- Connects the hinge side of a grapple's coupler adapter to its coupler side.
- Datum: hinge axis, middle of the adapter. y runs along the adapter, z along the hinge.
- Underneath, two ribs 25 mm thick are welded on, inner faces at z = ±107 mm. They bring 113 kN from the hinge at y = 0, shock included.
- The ribs also stand against the plate's edge at y = 223 mm. Between them a web 15 mm thick is welded to that edge, 32 to 47 mm from the hinge axis.
- On top stand two hooked side plates, 40 mm thick, inner faces at z = ±276 mm. Their feet run from y = 203 to 627 mm and are welded on both faces.
- The coupler holds the side plates at y = 255 and 725 mm.
- The underside lies 20 mm from the hinge axis, toward the coupler; the top may lie up to 70 mm from it.
- Hands and hoses touch its edges. Rain and mud.
- 150 a year.

Ribs and side plates don't line up, so this plate carries the load sideways over about 176 mm, from the middle of a rib to the middle of a side plate.

Because the hinge lies outside both coupler points, the front one takes more than the load: 113 × 725/470 = 174 kN, or 87 kN on each side. If only the front half of the plate carried that, a thickness of 40 mm would see about 300 MPa. This is close to yield, but it is a cautious sum and includes the shock. At 30 mm it would be over 500 MPa.

It is a rectangle of 650 × 384 mm, cut from S355. The length leaves 9 mm outside each side plate for its outer weld. Along y it runs from 223 to 607 mm, 20 mm short of the side plates' feet at both ends. Corners are rounded to 4 mm and edges broken by 0.4 mm for hands and hoses.

The model, in CadQuery:

```python
"""Adapter base. Here x runs along the adapter and y along the hinge (y and z in the brief); z = 0 is the underside, 20 mm from the hinge axis."""

import cadquery as cq

EDGE_BREAK = 0.4  # ground on the open edges of plates too large to tumble, for hands, hoses and paint
BASE_T = 40
BASE_Y = (223, 607)
BASE_HALF = 325


base = (
    cq.Workplane("XY")
    .center((BASE_Y[0] + BASE_Y[1]) / 2, 0)
    .rect(BASE_Y[1] - BASE_Y[0], 2 * BASE_HALF)
    .extrude(BASE_T)
    .edges("|Z")
    .fillet(4)
    .faces("|Z")
    .edges()
    .chamfer(EDGE_BREAK)
)

result = base
```
